- Joins the tops of six arm clamps in a multirotor's body, so that clamps, this plate and one below form a stiff box.
- Datum: aircraft centre. Arms lie every 60° from x.
- Each clamp is 34 mm wide and spans radius 62 to 84. It takes M3 screws at radius 70, 13.5 to each side, and at radius 77 on the arm's axis.
- An M4 set screw at radius 69 on each axis must come out with the plate in place.
- Four M3 standoffs: (±64, ±37).
- A satellite receiver, 48 x 30 mm, sits on top at the nose with M3 threads at (±18, -101).
- Arm plugs stand at radius 35 and are drawn upward by hand. A 54 x 39 mm controller rises through the centre.
- A rotor at full thrust, 40 N at radius 500, pushes its clamp inward on this plate with about 530 N.
- One per aircraft, 100 a year.

The load lies in the plane of the plate, so thin flat sheet suits it: 2 mm 6061-T6, laser-cut and anodised. Every feature is a plain hole or an edge, so nothing is drilled or milled afterwards.

The shape is a ring. Its outside has a flat over each clamp at radius 84, level with the clamp's end. Its inside is a hexagonal window 108 mm across flats, which lets a hand reach the plugs at radius 35 and clears the controller. That leaves a ring 30 mm wide at each clamp for its three screws.

M3 holes are 3.4 mm. Each set screw has a 4.5 mm hole of its own, so an M4 screw can be driven or drawn through the plate. An arm can then be changed without lifting it.

A ledge 50 mm wide runs forward to y = -109 and carries the receiver, outside the ring.

CAD program (CadQuery, mm):

```python
"""Upper plate."""

import math
import cadquery as cq

ARMS = range(6)
ARM_PITCH = 60
CLEAR = {2: 2.4, 2.5: 2.9, 3: 3.4, 4: 4.5, 5: 5.5}    # ISO 273 clearance holes
CLAMP_R = 73
CLAMP_W = 34
CLAMP_SCREW_X, CLAMP_SCREW_Y, CLAMP_BOLT_X, CLAMP_SET_X = -3, 13.5, 4, -4
PLATE_T, PLATE_R = 2, 84
POSTS = [(sx * 64, sy * 37) for sx in (1, -1) for sy in (1, -1)]
RECEIVER_Y = -101
UNIT_SCREW_X = 18


def sin(degrees):
    return math.sin(math.radians(degrees))


def cos(degrees):
    return math.cos(math.radians(degrees))


def polar(r, degrees, across=0):
    return (r * cos(degrees) - across * sin(degrees), r * sin(degrees) + across * cos(degrees))


def prism(corners, thickness):
    return cq.Workplane("XY").polyline(corners).close().extrude(thickness)


def circles(spots, d, thickness):
    return cq.Workplane("XY").pushPoints(spots).circle(d / 2).extrude(thickness)


CLAMP_SCREWS = [polar(CLAMP_R + CLAMP_SCREW_X, k * ARM_PITCH, s * CLAMP_SCREW_Y) for s in (-1, 1) for k in ARMS]
CLAMP_BOLTS = [polar(CLAMP_R + CLAMP_BOLT_X, k * ARM_PITCH) for k in ARMS]
SET_SCREWS = [polar(CLAMP_R + CLAMP_SET_X, k * ARM_PITCH) for k in ARMS]


def centre_plate(window, ledge_y, ledge_depth, wide_holes, thickness):
    outline = [polar(PLATE_R, k * ARM_PITCH, s * (CLAMP_W / 2 + 1)) for k in ARMS for s in (-1, 1)]
    ledge = (
        cq.Workplane("XY", origin=(0, ledge_y - math.copysign(10, ledge_y), 0))
        .rect(2 * UNIT_SCREW_X + 14, ledge_depth + 20)
        .extrude(thickness)
        .edges("|Z")
        .fillet(4)
    )
    opening = prism([polar(window / cos(30), 30 + k * ARM_PITCH) for k in ARMS], thickness).edges("|Z").fillet(12)
    holes = [*CLAMP_SCREWS, *CLAMP_BOLTS, *POSTS, (UNIT_SCREW_X, ledge_y), (-UNIT_SCREW_X, ledge_y)]
    return (
        prism(outline, thickness)
        .union(ledge)
        .cut(opening)
        .cut(circles(holes, CLEAR[3], thickness))
        .cut(circles(wide_holes, CLEAR[4], thickness))
    )


def upper_plate():
    """The arms' plugs are reached through its window, and their set screws through holes of their own, so an arm comes off with the plate in place."""
    return centre_plate(54, RECEIVER_Y, 16, SET_SCREWS, PLATE_T)


result = upper_plate()
```
